A mortar tray tips between two side plates, and on each side this part bridges the gap from the tray's 3 mm stainless wall to the pivot. From the wall's outer face, the flange of the pivot bush is at 48 mm and the bush's middle at 53 mm; a shoulder screw comes through the bush with 13 mm of M8 thread, and a fixed floor plate lies 14 mm above the axis. The tipping actuator can pull on one pivot with 1.3 kN, the part stands in wet alkaline mortar, and 800 a year are wanted.

This is a short cantilever, and bending at the tray wall sizes it: 1300 N × 53 mm = 69 N m. A 22 mm round bar has a section modulus of 1045 mm³, so it sees 66 MPa. A 16 mm bar would see about 170 MPa. At 22 mm it still passes 3 mm under the floor plate, and being round it keeps that gap as the tray tips.

The length is 47.5 mm, half a millimetre short of the bush's flange, so the tray turns freely.

I take stainless 304, like the tray: it welds to the wall without a change of filler and needs no coating in mortar. The outer end is tapped M8 with 16 mm of full thread for the screw's 13. Facing, tapping and parting off from bright bar is the whole job, with the bar's own surface left as it is.

The model, in build123d:

```python
"""Tray boss."""

from build123d import *

PITCH = {3: 0.5, 4: 0.7, 5: 0.8, 6: 1, 8: 1.25, 10: 1.5, 12: 1.5, 16: 2}  # M12 is fine
HEAD_X = 395
SIDE_T = 8
INNER_X = HEAD_X - SIDE_T
TRAY_X = 335
TRAY_WALL_T, TRAY_BOSS_D, TRAY_BOSS_X, TRAY_BOSS_THREAD = 3, 22, INNER_X - 1.5, 16


def at(point, z=(0, 0, 1), x=None):
    """A place whose z points the given way."""
    z = Vector(z).normalized()
    return Location(Plane(point, x or ((0, 1, 0) if abs(z.X) > 0.9 else (1, 0, 0)), z))


UP = (Align.CENTER, Align.CENTER, Align.MIN)
DOWN = (Align.CENTER, Align.CENTER, Align.MAX)


def drill(d, depth, *places):
    """Holes that run in from each place, against its z."""
    with Locations(*places):
        Cylinder(d / 2, depth, align=DOWN, mode=Mode.SUBTRACT)


def drill_blind(d, depth, *places):
    """Holes that end in the drill's point."""
    drill(d, depth, *places)
    with Locations(*(place * Pos(0, 0, -depth) for place in places)):
        Cone(0, d / 2, 0.3 * d, align=DOWN, mode=Mode.SUBTRACT)


def tap_blind(d, depth, *places):
    """Blind threads, drilled three pitches deeper."""
    drill(d, depth, *places)
    drill_blind(d - PITCH[d], depth + 3 * PITCH[d], *places)


def rod(d, z0, z1, place=Location(), mode=Mode.ADD):
    """A cylinder between two heights on the z of a place."""
    with Locations(place * Pos(0, 0, min(z0, z1))):
        Cylinder(d / 2, abs(z1 - z0), align=UP, mode=mode)


TRAY_BOSS_L = TRAY_BOSS_X - TRAY_X - TRAY_WALL_T

with BuildPart() as boss:
    rod(TRAY_BOSS_D, 0, TRAY_BOSS_L)
    tap_blind(8, TRAY_BOSS_THREAD, at((0, 0, TRAY_BOSS_L)))

result = boss.part
```
